Two of these plates stand 90 mm apart, either side of a pallet truck's lift ram, and carry it. x runs forward from the housing's rear face, z up from the floor.

- Ram foot pin, Ø16, at (55, 250): 15.9 kN at relief pressure, shared by both plates.
- Pin of the upper lift links, Ø16, at (113.3, 487.5).
- The ram's head pin, Ø16 with Ø23 clips, is fitted from the side at (55, 630).
- The plate joins a rear wall at x = 6, which is open below z = 275, a 12 mm floor plate with its underside at z = 312, and a cap with its underside at z = 755.
- From z = 350 to 685 the rear wall has a slot for the lift links, and only the outer 5 mm of the plate's rear edge meets the wall.
- Under the floor plate, the steering unit's mounting plate reaches back to x = 95.
- Ahead, a cable coil reaches back to x = 145 up to z = 519.
- M12x1 end sensors at (58, 442) and (58, 533).
- Cables cross from side to side between z = 692 and 732.
- A cable arm is screwed to the front edge at z = 588.
- 600 a year.

Each plate takes 8 kN from the ram's foot. In 10 mm S235 the pin bears with 8,000/(16 × 10) = 50 MPa, so the holes need no bushes. The plate is laser-cut; the pin holes are reamed in line with the opposite plate, and their mouths are chamfered 0.5 mm for the pins.

A tongue reaches below the floor plate to z = 224, which leaves 18 mm of steel under the foot pin. The front edge is at x = 135, 10 mm behind the cable coil. Above the coil it runs out to x = 168 to support more of the cap.

A Ø34 hole lets the head pin and its clips through. An 82 × 40 mm window with round corners passes the cables. The sensors screw straight into the plate, two M4 threads hold cable clips, and an M5 thread in the front edge takes the cable arm. Ten millimetres leaves enough metal round that thread.

The model, in build123d:

```python
"""Tower plate, drawn flat: x runs forward from the housing's rear face, y up from the floor, and z through the thickness."""

from math import asin, cos, degrees, radians, sin, tan
from build123d import *

X = Vector(1, 0, 0)
Y = Vector(0, 1, 0)
SIDES, LEAD_IN = (-1, 1), 0.5
TAP_DRILL = {3: 2.5, 4: 3.3, 5: 4.2, 6: 5.0, 8: 6.8, 10: 8.5, 12: 10.2, 16: 14.0}
PITCH = {3: 0.5, 4: 0.7, 5: 0.8, 6: 1.0, 8: 1.25, 10: 1.5, 12: 1.75, 16: 2.0}
DECK = 768
SKIN = 3
WALL_T = 6
WALL_GATE = (292, 275)
BAY_Z = 312
TOWER_T = 10
TOWER_FRONT = 135
TOWER_WAY = (89, 712)
TOWER_WAY_SIZE = (82, 40, 12)
CAP_T = 10
CAP_Z = DECK - SKIN - CAP_T
ARM_SCREW_Z = 588
TOWER_CLIPS = [(40, 400), (40, 575)]
P_CLIP_REACH = 10
STROKE = 125
PIN_D = 16
EYE_R = 18
LEVER = 140
LEVER_ANGLE = degrees(asin(STROKE / 2 / LEVER))
RAM_X, RAM_FOOT_Z, RAM_TOP_Z = 55, 250, 630


def polar(origin, r, angle):
    return origin[0] + r * cos(radians(angle)), origin[1] + r * sin(radians(angle))


UPPER_AT = (-12, 550)
LINK_AT = polar(UPPER_AT, LEVER, -LEVER_ANGLE)
LIFT_SENSORS = [polar(polar(LINK_AT, LEVER / 2, 180 + s * LEVER_ANGLE), EYE_R - 2, 180 + s * (LEVER_ANGLE + 90)) for s in SIDES]  # the link's edge covers one at each end


def facing(point, way, x_dir=None):
    """The place at a point, with the piece's z axis along a direction."""
    way = Vector(way)
    return Plane(point, x_dir=x_dir or (Y if abs(way.X) > 0.9 else X - way * way.dot(X)), z_dir=way).location


def turned(profile):
    """A solid of revolution about z from (radius, z) corners."""
    with BuildPart() as part:
        with BuildSketch(Plane.XZ):
            Polygon(*profile, align=None)
        revolve(axis=Axis.Z)
    return part.part


def outline(*corners):
    """A face through corners (u, v) or (u, v, radius)."""
    with BuildSketch() as face:
        points = [c[:2] for c in corners]
        turn = sum(a[0] * b[1] - a[1] * b[0] for a, b in zip(points, points[1:] + points[:1]))
        Polygon(*(points if turn > 0 else points[::-1]), align=None)
        for u, v, *radius in corners:
            if radius:
                fillet(face.vertices().sort_by_distance((u, v, 0))[0], radius[0])
    return face.sketch


def drilled(d, start, way, depth, core=None):
    """A blind hole with the point of its 118 degree drill; a tapped one runs on at the core size for three pitches and a half."""
    end = depth + (3.5 * PITCH[d] if core else 0)
    rim = [(d / 2, 0), (d / 2, depth), *([(core / 2, depth), (core / 2, end)] if core else [])]
    with BuildPart(mode=Mode.PRIVATE) as hole:
        add(turned([(0, 0), *rim, (0, end + rim[-1][0] / tan(radians(59)))]))
    return hole.part.moved(facing(start, way))


def holes(d, points):
    """Round faces at these points."""
    return [Pos(*p) * Face(Wire.make_circle(d / 2)) for p in points]


def mouths(part, *diameters):
    """The rims of the bores of these diameters."""
    return [e for e in part.edges().filter_by(GeomType.CIRCLE) if e.is_closed and any(abs(2 * e.radius - d) < 0.001 for d in diameters)]


TOWER_PINS = [(RAM_X, RAM_FOOT_Z), LINK_AT]

with BuildPart() as part:
    with BuildSketch():
        add(outline((22, RAM_FOOT_Z - 26, 15), (88, RAM_FOOT_Z - 26, 15), (88, BAY_Z), (TOWER_FRONT, BAY_Z), (TOWER_FRONT, 680, 40), (168, CAP_Z - 12), (168, CAP_Z), (WALL_T, CAP_Z), (WALL_T, WALL_GATE[1] + 10)))
        add(holes(PIN_D, TOWER_PINS) + holes(12, LIFT_SENSORS) + holes(34, [(RAM_X, RAM_TOP_Z)]), mode=Mode.SUBTRACT)
        add(holes(4, [(x - P_CLIP_REACH, z) for x, z in TOWER_CLIPS]), mode=Mode.SUBTRACT)
        with Locations(TOWER_WAY):
            RectangleRounded(*TOWER_WAY_SIZE, mode=Mode.SUBTRACT)
    extrude(amount=TOWER_T)
    chamfer(mouths(part, PIN_D), LEAD_IN)
    add(drilled(5, (TOWER_FRONT, ARM_SCREW_Z, TOWER_T / 2), -X, 12, TAP_DRILL[5]), mode=Mode.SUBTRACT)

result = part.part
```
